Main housing of a 1 N m screwdriving spindle; every unit seats in it on one axis. 300 a year, dry cell. Stations in mm from the front face.

- Nose: M22 x 1 at 2 to 7, spigot 19.98 to 37
- Torque tube: pilot 11.98 at 52 to 59, flange seated at 59, clamp nut at 51; 3 mm pins from the top at 55.5 and 83
- Bearing, 24 outside: 86 to 91
- Ring gear, 24 across, untouched: 98 to 131
- Motor flange: 26.48, seated at 131.5; M2 threads at 134, facing down and away from the plate
- Rear cover: M28 x 0.75 at the rear, pilot 27.18
- Top: M2.5 screws at 47, 127.5 and 134.5, M2 at 25 and 94, 8 and 6 off centre; leads rise near 65 and 130
- Side plate: eight M3, rows 24 apart, pitch 25, last pair 17.5 from the rear
- Width at most 35; it also sheds about 9 W from the motor
- Earth: from the connector block's foot, on top at 131 to 141, through the body to motor flange, signal board and nose

The body must keep nose, torque tube, bearing and motor on one axis and carry heat to the plate. I take 30 mm square 6061 bar, 165 long: flat faces for plate and electronics come with the stock, and aluminium conducts well.

It is bored from both ends toward a bulkhead 8 mm thick. The bores grow toward the rear, from 12 through 22, 24.012 and 25 to 26.5, so tube, bearing and motor seats are all cut from that side and those three units slide in from there. The step from 25 to 26.5 is the motor's shoulder.

Thirty square is close to the least that holds an M28 thread: 0.9 mm of wall is left at its relief. The M3 holes sit near the corners, where the section is thickest, and are blind.

Two windows, 11 wide, let the leads up. Both ends are turned at 45 degrees, which takes the corners down to the round neighbours. Satin anodising finishes the outside. It insulates, and the earth runs through the body, so the bores, all threads and the top from 131 to 141, under the connector block, are masked and stay bare.

CAD program (CadQuery, mm):

```python
"""Body, built along z from the middle of its front face; its top is at +y and the side plate at -x."""

from math import cos, radians, sin, tan
import cadquery as cq


class Step:
    """One length of a turned outline: a plain or drilled round, cone, thread or groove."""

    def __init__(self, kind, d, length, d_end, pitch=0, start=0):
        self.kind = kind
        self.d = d
        self.length = length
        self.d_end = d_end
        self.pitch = pitch
        self.start = start

    @property
    def end(self):
        return self.start + self.length

    @property
    def middle(self):
        return self.start + self.length / 2


def plain(d, length):
    return Step("plain", d, length, d)


def drilled(d, length):
    return Step("drilled", d, length, d)


def cone(d, d_end, length):
    return Step("cone", d, length, d_end)


def thread(d, pitch, length):
    return Step("thread", d, length, d, pitch)


def groove(d, length):
    return Step("groove", d, length, d)


def steps(start=0, **named):
    """Named steps, laid end to end from the front."""
    for step in named.values():
        step.start = start
        start = step.end
    return named


BEARING_FIT = 0.005  # k5
FLOAT = 0.012  # G6, for an outer ring that slides in its seat
SLIP = 0.02
EDGE = 0.3  # lead-in and edge break
SUPPORT_BEARING = (15, 24, 5)  # 6802
PITCH = {1.6: 0.35, 2: 0.4, 2.5: 0.45, 3: 0.5}
CLEARANCE = {1.6: 1.8, 2: 2.2, 2.5: 2.7}
SUNK_BELOW = 0.1
INNER_SCREW_D, INNER_HEAD_D = 2, 3.8  # ISO 4762 and ISO 14581
INNER_SINK_D = INNER_HEAD_D + 2 * SUNK_BELOW
WIDTH = 30
BODY_L = 165
CORNER_R = 1
FRONT_FACE_D, REAR_FACE_D = 28.5, 29.8  # both ends are turned at 45 degrees down to these
BODY_BORE = steps(
    nose_thread=thread(22, 1, 8), nose_relief=groove(22.3, 2), nose_lead=cone(21, 20, 0.5), nose_pilot=plain(20, 40.5),
    bulkhead=drilled(12, 7.7), bulkhead_lead=cone(12, 13, 0.3), gauge_room=plain(22, 26.5), seat=plain(SUPPORT_BEARING[1] + FLOAT, 6),
    seat_lead=cone(SUPPORT_BEARING[1] + FLOAT, 25, 1), drive_room=drilled(25, 39), motor_room=plain(26.5, 21.5), motor_lead=cone(26.5, 27.2, 1),
    cover_pilot=plain(27.2, 4), cover_relief=groove(28.2, 1.5), cover_thread=thread(28, 0.75, 5.5))
MOUNT_D, MOUNT_DEPTH = 3, 5  # M3 for the fixture
MOUNT_FIRST_X, MOUNT_PITCH, MOUNT_COUNT, MOUNT_ROWS = 72.5, 25, 4, 24
MOUNT_HOLES = [(MOUNT_FIRST_X + k * MOUNT_PITCH, side * MOUNT_ROWS / 2) for side in (1, -1) for k in range(MOUNT_COUNT)]
WINDOWS = [(59.5, 72, 11), (125.5, 139.5, 11)]  # gauge plug, motor leads: from, to, width
WINDOW_DEPTH, WINDOW_R = 7, 3.5
TOP_SCREW_D = 2.5
TOP_SCREW_Y = 8
LOW_SCREW_X, HIGH_SCREW_X, BLOCK_SCREW_X = 47, 127.5, 134.5
LOW_THREAD_DEPTH, TOP_THROUGH_DEPTH = 5.5, 8
GEAR_D, GEAR_SOCKET_D = 24, 21
TUBE = steps(
    thread=thread(10, 0.75, 5), relief=groove(8.9, 2), pilot=plain(BODY_BORE["bulkhead"].d - SLIP, 7), flange=plain(14.6, 8),
    neck=groove(8.4, 13), hub=plain(14.6, 6), seat=plain(SUPPORT_BEARING[0] + BEARING_FIT, 5), shoulder=plain(17, 5),
    collar=plain(GEAR_D, 2), spigot=plain(GEAR_SOCKET_D - SLIP, 5))
TUBE_X = BODY_BORE["gauge_room"].start - TUBE["flange"].start
BODY_PIN_D = 3
KEY_PIN_X = TUBE_X + TUBE["pilot"].middle
STOP_PIN_X = TUBE_X + TUBE["hub"].middle
MOTOR_FLANGE = steps(spigot=plain(GEAR_SOCKET_D - 0.6, 2), collar=plain(BODY_BORE["motor_room"].d - SLIP, 5))
MOTOR_FLANGE_X = BODY_BORE["motor_room"].start - MOTOR_FLANGE["collar"].start
SIDE_SCREW_X = MOTOR_FLANGE_X + MOTOR_FLANGE["collar"].middle
SIDE_SCREW_ANGLES = (0, 270)
BOARD_SCREWS = [(x, y) for x in (25, 94) for y in (-6, 6)]
BOARD_THREAD_DEPTH = 3.5


def polar(r, angle):
    return r * cos(radians(angle)), r * sin(radians(angle))


def outline(named):
    """Radius and z along the steps of a bore. Plain steps are chamfered where they meet a wider one, except beside grooves."""
    row, points = list(named.values()), []

    def corner(step, other, d, other_d):
        if step.kind != "plain" or other is None or other.kind == "groove":
            return 0
        drop = (other_d - d) / 2
        return min(EDGE, step.length / 3, drop / 2) if drop > 0.15 else 0

    for before, step, after in zip([None, *row], row, [*row[1:], None]):
        first = corner(step, before, step.d, before and before.d_end)
        last = corner(step, after, step.d_end, after and after.d)
        for r, z in ((step.d / 2 + first, step.start), (step.d / 2, step.start + first),
                     (step.d_end / 2, step.end - last), (step.d_end / 2 + last, step.end)):
            if not points or abs(points[-1][0] - r) + abs(points[-1][1] - z) > 1e-6:
                points.append((r, z))
    return points


def turned(points):
    """A solid turned about z from points of radius and z."""
    return (
        cq.Workplane("XZ")
        .polyline([(0, points[0][1]), *points, (0, points[-1][1])])
        .close()
        .revolve(360, (0, 0, 0), (0, 1, 0))
    )


def radial(r, z, angles):
    """Workplanes on a round face, their z pointing outward."""
    return [cq.Workplane(cq.Plane((*polar(r, a), z), (0, 0, 1), (*polar(1, a), 0))) for a in angles]


def drill_depth(d, depth):
    """Full-diameter depth of the tap drill under a blind thread."""
    return depth + 1.6 * PITCH[d]


def drill_point(d):
    return d / 2 / tan(radians(59))


def tapped_hole(d, depth):
    """A blind tapped hole, downward from the origin."""
    core, floor = d - PITCH[d], drill_depth(d, depth)
    return (
        cq.Workplane("XZ")
        .polyline([(0, -floor - drill_point(core)), (core / 2, -floor), (core / 2, -depth), (d / 2, -depth), (d / 2, 0), (0, 0)])
        .close()
        .revolve(360, (0, 0, 0), (0, 1, 0))
        .val()
    )


reach = 0.75 * WIDTH
front, rear = FRONT_FACE_D / 2, REAR_FACE_D / 2
body = (
    cq.Workplane("XY")
    .rect(WIDTH, WIDTH)
    .extrude(BODY_L)
    .edges("|Z")
    .fillet(CORNER_R)
    .intersect(turned([(front, 0), (reach, reach - front), (reach, BODY_L - reach + rear), (rear, BODY_L)]))
    .cut(turned(outline(BODY_BORE)))
)

# x runs along the axis on the top and the side plate
top = cq.Workplane(cq.Plane((0, WIDTH / 2, 0), (0, 0, 1), (0, 1, 0)))
side_plate = cq.Workplane(cq.Plane((-WIDTH / 2, 0, 0), (0, 0, 1), (-1, 0, 0)))

for start, end, width in WINDOWS:
    window = (
        top.center((start + end) / 2, 0)
        .rect(end - start, width)
        .extrude(-WINDOW_DEPTH)
        .edges("|Y")
        .fillet(WINDOW_R)
    )
    body = body.cut(window)

low_thread = tapped_hole(TOP_SCREW_D, LOW_THREAD_DEPTH)
board_thread = tapped_hole(INNER_SCREW_D, BOARD_THREAD_DEPTH)
body = (
    body.copyWorkplane(top)
    .pushPoints([(LOW_SCREW_X, side * TOP_SCREW_Y) for side in (-1, 1)])
    .cutEach(lambda loc: low_thread.moved(loc), True)
    .pushPoints([(x, side * TOP_SCREW_Y) for x in (HIGH_SCREW_X, BLOCK_SCREW_X) for side in (-1, 1)])
    .hole(TOP_SCREW_D, TOP_THROUGH_DEPTH)
    .pushPoints(BOARD_SCREWS[:2])
    .cutEach(lambda loc: board_thread.moved(loc), True)
    .pushPoints(BOARD_SCREWS[2:])
    .hole(INNER_SCREW_D, TOP_THROUGH_DEPTH)
    .pushPoints([(KEY_PIN_X, 0), (STOP_PIN_X, 0)])
    .hole(BODY_PIN_D, WIDTH / 2)
)

for place in radial(WIDTH / 2, SIDE_SCREW_X, SIDE_SCREW_ANGLES):
    body = (
        body.copyWorkplane(place)
        .pushPoints([(0, 0)])
        .cskHole(CLEARANCE[INNER_SCREW_D], INNER_SINK_D, 90, 3)
    )

mount_thread = tapped_hole(MOUNT_D, MOUNT_DEPTH)
body = (
    body.copyWorkplane(side_plate)
    .pushPoints(MOUNT_HOLES)
    .cutEach(lambda loc: mount_thread.moved(loc), True)
)

result = body
```
